This shaft carries a servo motor's rotor and drives a belt pulley: 38 N m at peak, 3,000 rpm, and 650 N sideways at z = -20. The datum is the motor's mounting face, with z to the rear.

The output end is plain, 19 k6, from z = -40 to 0, with an M6 centre thread. Ball bearings sit at 10.5 to 24.5 (20 mm bore) and 178 to 190 (17 mm bore). The rear one must be locked to the shaft both ways.

The rotor core fills 35 to 155. Its bore is 25.04 mm, with two opposite tabs 3.96 mm wide and 1.3 mm high. Pressed plates hold it, at 31 to 35 with a 25.42 mm bore and at 155 to 159 with 24.92 mm. Core and plates go on from the rear. At z = 197 an encoder's 1:10 taper, 9.25 mm at its large end, is drawn in by an M5 screw that reaches 18 mm deep. 5,000 a year.

The worst bending is at the front bearing: 650 N × 37.5 mm = 24.4 N m, or 31 MPa in a 20 mm journal. Peak torque gives 28 MPa of shear in the 19 mm end. Plain C45 is enough for both, turned from bar and ground on its seats.

A 28 mm collar from 24.5 to 31 stops the front bearing on one side and the front plate on the other. The core's seat is 25 mm. Only the last 3.7 mm before the collar rises to 25.5 mm, so the front plate slides freely along the whole seat and grips where it belongs. Two keyways, 4 mm wide and 1.5 mm deep, take the core's tabs.

Behind the core a 21.5 mm neck forms the rear bearing's shoulder, and a groove at 190 takes a retaining ring. The encoder's taper is cut 12 mm into the rear end, with the M5 thread beyond it.

CAD program (CadQuery, mm):

```python
"""Shaft."""

from math import radians, tan
import cadquery as cq

FLANGE_L = 18
FRONT_BEARING_AT = 10.5
HOUSING_L = 160
SHIELD_AT = FLANGE_L + HOUSING_L
END_D, END_L, CENTRE_D = 19.01, 40, 8               # 19 k6
CENTRE_THREAD, CENTRE_DRILL = 16, 20
FRONT_BEARING, REAR_BEARING = (20, 47, 14, 28.6), (17, 40, 12, 24.4)  # bore, outside, width, inner ring
FRONT_JOURNAL = 20.01
REAR_JOURNAL = 17.01
SHAFT_COLLAR_D, CORE_SEAT_D, SHAFT_NECK_D = 28, 25, 21.5
PLATE_SEAT_D, PLATE_SEAT_L = 25.5, 3.7              # the front end plate passes the core's seat freely and grips only here
CORE_SEAT_END, SHAFT_END = 160.5, 197
KEY_W, KEY_DEPTH = 4, 1.5
SHAFT_RING_D = 16.2
SHAFT_RING_W = 1.1
TAPER_D, TAPER_L, TAPER_DRILL = 9.25, 12, 7.5       # 1:10 encoder taper
TAPER_THREAD, TAPER_HOLE = 21, 24
STACK_AT = 35
PLATE_T = 4
REAR_BEARING_AT = SHIELD_AT
SHAFT_RING_AT = REAR_BEARING_AT + REAR_BEARING[2]


def lean(height, angle):
    return height * tan(radians(angle))


def turned(corners):
    """A solid revolved about Z from the half section through corners (radius, z)."""
    return cq.Workplane("XZ").polyline(corners).close().revolve(360, (0, 0, 0), (0, 1, 0))


def drilled(drill, depth, thread=0, thread_depth=0):
    """A blind hole down from z = 0 with the drill's point, and its thread at the major diameter."""
    mouth = [(thread / 2, 0), (thread / 2, -thread_depth), (drill / 2, -thread_depth)] if thread else [(drill / 2, 0)]
    return turned([(0, 0), *mouth, (drill / 2, -depth), (0, -depth - lean(drill / 2, 20))])


end, front, collar, seat = END_D / 2, FRONT_JOURNAL / 2, SHAFT_COLLAR_D / 2, CORE_SEAT_D / 2
neck, rear, groove = SHAFT_NECK_D / 2, REAR_JOURNAL / 2, SHAFT_RING_D / 2
collar_from, collar_to = FRONT_BEARING_AT + FRONT_BEARING[2], STACK_AT - PLATE_T
step, step_to = PLATE_SEAT_D / 2, collar_to + PLATE_SEAT_L
shaft = turned([
    (0, -END_L), (end - 0.8, -END_L), (end, 0.8 - END_L), (end, 0), (front, 0.5), (front, collar_from),
    (collar, collar_from), (collar, collar_to), (step, collar_to), (step, step_to - 0.5), (seat, step_to),
    (seat, CORE_SEAT_END - 1), (seat - 0.5, CORE_SEAT_END),
    (neck, CORE_SEAT_END), (neck, REAR_BEARING_AT), (rear, REAR_BEARING_AT), (rear, SHAFT_RING_AT), (groove, SHAFT_RING_AT),
    (groove, SHAFT_RING_AT + SHAFT_RING_W), (rear, SHAFT_RING_AT + SHAFT_RING_W), (rear, SHAFT_END - 1),
    (rear - 0.5, SHAFT_END), (0, SHAFT_END)])

# Centre hole with the M6 thread of DIN 332 D and a plain 60 degree mouth
centre_mouth = turned([(0, 0), (CENTRE_D / 2, 0), (0, -lean(CENTRE_D / 2, 60))])
for tool in (drilled(5, CENTRE_DRILL, 6, CENTRE_THREAD), centre_mouth):
    shaft = shaft.cut(tool.rotate((0, 0, 0), (1, 0, 0), 180).translate((0, 0, -END_L)))

# Taper and thread for the encoder
taper = turned([(0, 0), (TAPER_D / 2, 0), ((TAPER_D - TAPER_L / 10) / 2, -TAPER_L), (0, -TAPER_L)])
for tool in (drilled(4.2, TAPER_HOLE, 5, TAPER_THREAD), drilled(TAPER_DRILL, TAPER_L), taper):
    shaft = shaft.cut(tool.translate((0, 0, SHAFT_END)))

# Two keyways for the tabs of the rotor laminations
for side in (1, -1):
    plane = cq.Plane((side * (seat - KEY_DEPTH), 0, (STACK_AT + CORE_SEAT_END) / 2), (0, 0, 1), (side, 0, 0))
    shaft = shaft.cut(
        cq.Workplane(plane).slot2D(CORE_SEAT_END - STACK_AT + KEY_W, KEY_W).extrude(KEY_DEPTH + 1))

result = shaft
```
